The shell of a control cabinet is bent from 2 mm sheet and open at the top; this part closes it. Inside, the shell measures 436 mm across and 246 mm from its back to the lips at the front, with 2 mm radii in the bends. The door lies against the outside of those lips. Between the lips, a self-adhesive foam strip, 5 mm wide and 3 mm thick, has to seal the gap between this part and the door. Grinding dust settles on the cabinet. 60 a year.

Dust is the issue, so the top has no openings: a plain plate that sits inside the shell and is welded to its back, its sides and both lips in an unbroken seam, since the foam doesn't reach behind the lips. It measures 435 x 245 mm, and its 3 mm corner radii clear the shell's bends. At the full 436 x 246 mm it would have no play at all, and a bent shell can easily come out half a millimetre small. The plate is welded in hard against the lips, so that its front edge stays in place for the foam; the seam fills the gaps of 1 mm at the back and 0.5 mm at each side.

Thickness is the choice to make. Thin sheet would need a folded flange to carry the foam strip. A 5 mm plate offers its own front edge, exactly as wide as the strip. That edge ends level with the inside of the lips, 2 mm behind the door, so the 3 mm foam is squeezed by a third when the door is screwed on.

Mild steel welds well to the shell. A laser cuts the plate in one pass with no bending, and it is painted together with the shell.

The model, in build123d:

```python
"""Cabinet top."""

import math
from functools import cache
from build123d import *

ADD = Mode.ADD
SHEET_T = 2
CABINET_W = 440
CABINET_D = 250
CABINET_LID_T = 5
CABINET_LID_PLAY = 1  # a bent shell can come out small


def both(size):
    return (-size / 2, size / 2)


def outline(points, radius=0, plane=Plane.XY, corners=None):
    with BuildSketch(plane) as sketch:
        Polygon(*points, align=None)
        if radius:
            fillet([v for v in sketch.vertices() if corners is None or any(math.dist((v.X, v.Y), points[k]) < 1e-3 for k in corners)], radius)
    return sketch.sketch


def prism(points, z, radius=0, plane=Plane.XY, corners=None, mode=ADD):
    extrude(outline(points, radius, plane.offset(z[0]), corners), z[1] - z[0], dir=plane.z_dir, mode=mode)


def slab(x, y, z, radius=0, plane=Plane.XY, mode=ADD):
    prism([(x[0], y[0]), (x[1], y[0]), (x[1], y[1]), (x[0], y[1])], z, radius, plane, mode=mode)


def cabinet_lid():
    """Welded in hard against the lips, which are toward -X; the play in depth is all at the back."""
    front, back = both(CABINET_D - 2 * SHEET_T)
    slab((front, back - CABINET_LID_PLAY), both(CABINET_W - 2 * SHEET_T - CABINET_LID_PLAY), (0, CABINET_LID_T), 3)


@cache
def make_cabinet_top():
    with BuildPart() as p:
        cabinet_lid()
    return p.part


result = make_cabinet_top()
```
